Closing the underside of an indoor exercise cycle's rear housing, this piece also carries what stands there; 150 a year. Positions are x behind the crank axis, y from the mid-plane (positive to the right of the user, who sits in front of the crank and faces rearward) and height above its top face. Frame tubes are welded on top, 50 wide across x 333 and 45 wide along the middle; 18 mm foot bushes pass at x 324, y ±215, and M10 bolts at x 125 and 45.

Cover walls take M4 screws at x 418, y ±26 and x 410, y ±174, 24 up, and at x 229, y ±190, 12 up. A 48 x 28 mains inlet, M3 screws 60 apart, faces rearward at x 408, y 100, 27 up. A cooler (M4, 28 x 80) centres on x 271, y 112; its duct blows down at y 183, held from below by 3.5 mm tapping screws at x 299, y 170 and x 271, y 209, and air enters on the left. The mains earth takes an M4 screw at x 378, y 30. Two castors at x 375, y ±135, M4 screws 40 apart, carry 260 N each.

One sheet can be floor, bracket and air grille together, so I laser-cut it from S235, which welds to the frame tubes. It is 4 mm thick, so that the castors' M4 screws find a full thread in the sheet without nuts.

The cover screws and the inlet need upright faces. Seven tabs are bent up from the same sheet: six narrow ones, 24 mm wide, and a wider one with the inlet's window. The inside bend radius equals the thickness, and slots beside each tab keep the bend from tearing into the floor. The six cover tabs are turned by 3 degrees to lie flat on the drafted walls.

Air comes in through twelve slots of 44 x 5 mm on the left, about 2,600 mm² in all. It leaves through four of 40 x 7 mm under the duct. Toward the crank the plate narrows to 108 mm.

CAD program (build123d, mm):

```python
"""Floor pan. Here x is negative behind the crank axis, and z counts from the ground: the top face lies at z = 62."""

from functools import cache
from math import acos, radians, sin, tan
from build123d import *

SIDES = LEFT, RIGHT = -1, 1
CLEAR = {3: 3.4, 4: 4.5, 5: 5.5, 6: 6.6, 8: 9, 10: 11}  # ISO 273 clearance holes
SHELL_SCREW_HOLE = 4
CUT = Mode.SUBTRACT
BASE_Z = 62
REAR_FOOT_X = -324
REAR_FOOT_Y = 215
BEAM_BOLT_X = (-125, -45)
BUSH_D = 18
PAN_T, PAN_Z = 4, BASE_Z - 4
PAN_HALF = [(-403, 252, 48), (-236, 252, 48), (-224, 54, 64), (-2, 54, 22)]
PAN = [(-416, 0, 200), *PAN_HALF, *[(x, -y, r) for x, y, r in PAN_HALF[::-1]]]
PAN_TAB_Y, PAN_TAB_W, PAN_TAB_Z, PAN_TAB_TOP = (26, 174), 24, 86, 6
FRONT_TAB_Y, FRONT_TAB_Z = 190, 74
INLET_X, INLET_Y, INLET_Z, INLET_W, INLET_H, INLET_PITCH = -408, 100, 89, 48, 28, 60  # IEC 60320 C14 module
CASTOR_X = -375
CASTOR_Y = 135
CASTOR_PITCH = 40
EARTH_AT = (-378, 30)
SEAM = 0.3
LEAD = 8
DRAFT = 3
COVER_WALL = 4
BARREL = [(-424, -60), (-215, -60), (-215, 114, 72), (-302, 183, 100), (-424, 183, 80)]
COOLER_AT = (-271, 112)
COOLER = 50
COOLER_L = 100
COOLER_PITCH = (28, 80)
DUCT_L, DUCT_WALL, DUCT_EAR = 44, 2, 8
VENT_SLOTS, OUTLET_SLOTS = (44, 5, 12, 12), (40, 7, 10.5, 4)  # length, width, pitch, count


def grid(width, height, at=(0, 0), turn=0):
    """The four corners of a hole pattern."""
    corners = [Vector(i * width / 2, j * height / 2).rotate(Axis.Z, turn) for i in (-1, 1) for j in (-1, 1)]
    return [(at[0] + c.X, at[1] + c.Y) for c in corners]


def moved_in(corners, by, closed=True):
    """Corners (x, y, radius) with every side moved to its left."""
    points, out = [Vector(*c[:2]) for c in corners], []
    for k, p in enumerate(points):
        before = (p - points[k - 1]).normalized() if closed or k else None
        after = (points[(k + 1) % len(points)] - p).normalized() if closed or k < len(points) - 1 else before
        before = after if before is None else before
        mitre = Vector(-before.Y - after.Y, before.X + after.X) / (1 + before.dot(after))
        radius = corners[k][2] - (by if before.cross(after).Z > 0 else -by) if corners[k][2:] else 0
        out.append(((p + mitre * by).X, (p + mitre * by).Y, *([radius] if radius > 0 else [])))
    return out


def outline(corners, plane=Plane.XY, inset=0):
    """A face from corners (x, y) or (x, y, radius), facing along the plane's normal."""
    if sum(a[0] * b[1] - a[1] * b[0] for a, b in zip(corners, [*corners[1:], corners[0]])) < 0:
        corners = corners[::-1]
    corners = moved_in(corners, inset)
    points, turns, edges = [Vector(*c[:2]) for c in corners], [], []
    for k, p in enumerate(points):
        back, on = (points[k - 1] - p).normalized(), (points[(k + 1) % len(points)] - p).normalized()
        if corners[k][2:]:
            r, half = corners[k][2], acos(back.dot(on)) / 2
            turns.append((p + back * r / tan(half), p + (back + on).normalized() * (r / sin(half) - r), p + on * r / tan(half)))
        else:
            turns.append((p,))
    for turn, following in zip(turns, [*turns[1:], turns[0]]):
        if len(turn) == 3:
            edges.append(Edge.make_three_point_arc(*turn))
        if (following[0] - turn[-1]).length > 1e-6:
            edges.append(Edge.make_line(turn[-1], following[0]))
    return Face(Wire(edges)).transform_shape(plane.reverse_transform)


def strip(path, thickness, plane=Plane.XY):
    """The section of bent sheet along its middle line; a third number is a bend's inside radius."""
    middle = [(*p[:2], p[2] + thickness / 2) if p[2:] else p for p in path]
    return outline(moved_in(middle, thickness / 2, False) + moved_in(middle, -thickness / 2, False)[::-1], plane)


def block(x0, x1, y0, y1, z0, z1):
    return Solid.make_box(x1 - x0, y1 - y0, z1 - z0, Plane((x0, y0, z0)))


def facing(at, way, x=None):
    """A place whose z points along way."""
    return Location(Plane(at, x_dir=x, z_dir=way))


COOLER_SCREW_AT, DUCT_AT = grid(*COOLER_PITCH, COOLER_AT), (COOLER_AT[0], COOLER_AT[1] + COOLER_L / 2 + SEAM)
DUCT_EAR_AT = [(-(COOLER + DUCT_EAR) / 2 + 1, DUCT_EAR), (0, DUCT_L + DUCT_EAR / 2 - 1)]
DUCT_SCREW_AT = [(DUCT_AT[0] + x, DUCT_AT[1] + y) for x, y in DUCT_EAR_AT]
CASTOR_SCREW_AT = [(CASTOR_X, s * CASTOR_Y + k * CASTOR_PITCH / 2) for s in SIDES for k in (-1, 1)]


def pan_tabs(*sides):
    """At each screw on the inside of the cover's rear and front wall, with x pointing into the cover."""
    walls = [*[(BARREL[0][0], 1, y, PAN_TAB_Z) for y in PAN_TAB_Y], (BARREL[1][0], -1, FRONT_TAB_Y, FRONT_TAB_Z)]
    return [Pos(x + way * (COVER_WALL + (y + LEAD) * tan(radians(DRAFT))), side * y, z) * Rot(0, 0, 90 - way * (90 + side * DRAFT)) for side in sides for x, way, y, z in walls]


@cache
def make_floor_pan():
    middle, root, inlet_w = PAN_Z + PAN_T / 2, 2.5 * PAN_T + 1, INLET_PITCH + 16
    with BuildPart() as p:
        extrude(outline(PAN, Plane.XY.offset(PAN_Z)), PAN_T)
        for place in pan_tabs(*SIDES):  # tabs for the cover walls
            foot = middle - place.position.Z
            add(place * block(-20, root, -PAN_TAB_W / 2 - PAN_T, PAN_TAB_W / 2 + PAN_T, -PAN_Z, 0), mode=CUT)
            extrude(place * strip([(root + 5, foot), (PAN_T / 2, foot, PAN_T), (PAN_T / 2, PAN_TAB_TOP)], PAN_T, Plane.XZ), PAN_TAB_W / 2, both=True)
            with Locations(place * facing((0, 0, 0), (1, 0, 0))):
                Hole(2, 2 * PAN_T)
        add(block(-500, INLET_X + root, INLET_Y - inlet_w / 2 - PAN_T, INLET_Y + inlet_w / 2 + PAN_T, 0, 100), mode=CUT)
        tab = [(INLET_X + 30, middle), (INLET_X + PAN_T / 2, middle, PAN_T), (INLET_X + PAN_T / 2, INLET_Z + INLET_H / 2 + 6)]
        extrude(strip(tab, PAN_T, Plane.XZ.offset(-INLET_Y)), inlet_w / 2, both=True)
        with Locations(facing((INLET_X, INLET_Y, INLET_Z), (1, 0, 0), (0, 1, 0))):
            Box(INLET_W + 0.4, INLET_H + 0.4, 4 * PAN_T, mode=CUT)
            with GridLocations(INLET_PITCH, 1, 2, 1):
                Hole(1.5, 2 * PAN_T)
        for points, d in (([(REAR_FOOT_X, s * REAR_FOOT_Y) for s in SIDES], BUSH_D + 0.4), ([(x, 0) for x in BEAM_BOLT_X], CLEAR[10]), ([*CASTOR_SCREW_AT, EARTH_AT], 4),
                          (COOLER_SCREW_AT, CLEAR[4]), (DUCT_SCREW_AT, SHELL_SCREW_HOLE)):
            with Locations(*points):
                Hole(d / 2)
        with BuildSketch(Plane.XY.offset(PAN_Z)):  # air inlets on the left, outlets under the duct
            for (length, width, pitch, count), at in ((VENT_SLOTS, (-272, -146)), (OUTLET_SLOTS, (DUCT_AT[0], DUCT_AT[1] + (DUCT_L - DUCT_WALL) / 2))):
                with Locations(at):
                    with GridLocations(1, pitch, 1, count):
                        SlotOverall(length, width)
        extrude(amount=PAN_T, mode=CUT)
    return p.part


result = make_floor_pan()
```
